Two angular contact bearings on a hollow shaft in a camera head are preloaded from the shaft's end, where an M30 x 1 thread 4.5 mm long begins at the rear bearing's face. The piece that does it may touch only the inner ring, which is 35.4 mm across, and it also holds up to 10 kN along the shaft in a crash stop, since the bearings turn part of a sideways load that way. An encoder ring of 42 mm is bonded to the shaft 4.5 mm above the bearing, hexagonal posts stand round it with their corners 28.8 mm from the axis, it has to be turned with the encoder in place, and thirty are needed a year.

The thread leaves 4.5 mm, so the nut is 4 mm thick and stays 0.5 mm under the encoder ring. A land 34 mm across bears on the inner ring; outside it the face is set back 0.5 mm, so it can't rub on the outer ring.

A spanner has to reach past the 42 mm encoder ring. The nut is therefore 53 mm across, with two 3.2 mm holes on a 47 mm circle. They clear the ring by 0.9 mm, and the rim stays 2.3 mm inside the posts. When undone, the nut pushes the bonded ring off.

10 kN on about 190 mm² of thread in shear is 53 MPa, so aluminium is enough. It is turned, threaded and parted off from hollow bar, and the spanner's holes are drilled in a jig.

CAD program (CadQuery, mm):

```python
"""Lock nut. M30 x 1; it bears on the inner ring only and preloads both bearings. The spanner's holes lie outside the encoder's ring, which it pushes off when undone."""

import cadquery as cq

REAR_BEARING = (30, 47, 9)
LOCK_NUT_D, LOCK_NUT_T, SPANNER_PCD = 53, 4, 47

bore = REAR_BEARING[0] / 2
nut = (
    cq.Workplane("XY", origin=(0, 0, 0.5))
    .circle(LOCK_NUT_D / 2)
    .extrude(LOCK_NUT_T - 0.5)
    .edges("%CIRCLE")
    .chamfer(0.3)
    .faces("<Z")
    .workplane()
    .circle(bore + 2)
    .extrude(0.5)
    .faces(">Z")
    .workplane()
    .hole(2 * bore)
    .faces(">Z")
    .workplane()
    .polarArray(SPANNER_PCD / 2, 0, 360, 2)
    .hole(3.2)
)

result = nut
```
